Two power converters sit in a sealed plastic tube and lose 22 W each. The only cold surface is the aluminium rear cap, with water behind it. This part takes the heat there and also carries the electronics tray, under 1 kg, which is steadied at its far end.

Datum: the middle of the seat on the cap, x away from the cap, y to port, z up.
- Cap: flat seat 44 mm across, M4 threads at y = ±11, z = ±12.
- Converters, 58.4 x 36.8 mm, cooled on one face: centres at x = 47, z = ±19, facing starboard. M3 screws on 47.2 x 26.2 mm.
- Tray's chassis: flat, on the port side, M4 at x = 35 and 53, z = ±19.
- Connector wires leave the cap 46 mm above and 33 mm below the seat's middle and need room to bend.

One a year.

Heat has to travel about 47 mm from the converters' middle to the cap, so the section matters more than strength. I mill the part from one block of aluminium 6061. A bolted foot would add a joint in the heat's path.

The web is 10 mm thick and 76 mm high, just enough for both converters one above the other. Along it 44 W drops about 44 x 0.047/(167 x 0.00076) = 16 K. It reaches 77 mm from the cap, so both baseplates lie fully on metal.

The heel is 36 x 40 mm and 5 mm thick, with four M4 clearance holes. Its corners overhang the 44 mm seat by about 5 mm. Heel and converter face are milled in one set-up, because both need flat contact with heat paste.

Near the cap the web tapers from 76 to 40 mm over 18 mm. That leaves the connector wires room to turn. The converters' M3 and the chassis's M4 holes are tapped through the web, so every screw goes in from an open side.

The model, in CadQuery:

```python
"""Heat bridge. Carries the tray, and leads the converters' heat to the rear cap and so to the water: about 0.75 K/W in all, or 33 K at 44 W.

The axes run as in the brief, but the origin lies on the tube's axis: the middle of the seat on the cap is at x = -138, y = 11, z = -6.
"""

import cadquery as cq

M4_CLEAR = 4.5
TUBE_L = 312
TUBE_FRONT = 174
TUBE_REAR = TUBE_FRONT - TUBE_L
BRIDGE_Y, BRIDGE_Z, BRIDGE_H, BRIDGE_X = (6, 16), -6, 76, (-120, -61)  # the heat bridge's web
HEEL_T, HEEL_SIZE, HEEL_PITCH = 5, (36, 40), (22, 24)  # its heel on the rear cap
HEEL_AT = (sum(BRIDGE_Y) / 2, BRIDGE_Z)
SPINE_SCREWS_X = (-103, -85)
BRICK_X, BRICK_PITCH = -91, 38  # one converter above the other, their screws clear of the cap's collar, which reaches 20 mm into the tube
BRICK_HOLES = (47.2, 26.2)


def block(xs, ys, zs):
    """A box between two values on each axis."""
    size = [b - a for a, b in (xs, ys, zs)]
    return cq.Workplane(origin=(xs[0], ys[0], zs[0])).box(*size, centered=False)


def span(middle, width):
    return middle - width / 2, middle + width / 2


def corners(pitch, middle=(0, 0)):
    return [(u, v) for u in span(middle[0], pitch[0]) for v in span(middle[1], pitch[1])]


HEEL_SCREWS = corners(HEEL_PITCH, HEEL_AT)
BRICKS_Z = span(BRIDGE_Z, BRICK_PITCH)[::-1]  # the upper one first
BRICK_SCREWS = [p for z in BRICKS_Z for p in corners(BRICK_HOLES, (BRICK_X, z))]
SPINE_SCREWS = [(x, z) for x in SPINE_SCREWS_X for z in BRICKS_Z]

low, high = span(HEEL_AT[0], HEEL_SIZE[0])
edge = [(TUBE_REAR, HEEL_SIZE[1] / 2), *[(x, BRIDGE_H / 2) for x in BRIDGE_X]]
outline = [(x, BRIDGE_Z - z) for x, z in edge] + [(x, BRIDGE_Z + z) for x, z in reversed(edge)]
bridge = (
    cq.Workplane("XZ", origin=(0, high, 0))
    .polyline(outline)
    .close()
    .extrude(HEEL_SIZE[0])
    .edges("|Y")
    .fillet(2)
)
for ys in ((low, BRIDGE_Y[0]), (BRIDGE_Y[1], high)):
    bridge = bridge.cut(block((TUBE_REAR + HEEL_T, BRIDGE_X[1]), ys, span(BRIDGE_Z, BRIDGE_H)))
bridge = bridge.cut(
    cq.Workplane("YZ", origin=(TUBE_REAR, 0, 0))
    .pushPoints(HEEL_SCREWS)
    .circle(M4_CLEAR / 2)
    .extrude(HEEL_T)
)
for d, spots in ((3, BRICK_SCREWS), (4, SPINE_SCREWS)):
    bridge = bridge.cut(
        cq.Workplane("XZ", origin=(0, BRIDGE_Y[1], 0))
        .pushPoints(spots)
        .circle(d / 2)
        .extrude(BRIDGE_Y[1] - BRIDGE_Y[0])
    )

result = bridge
```
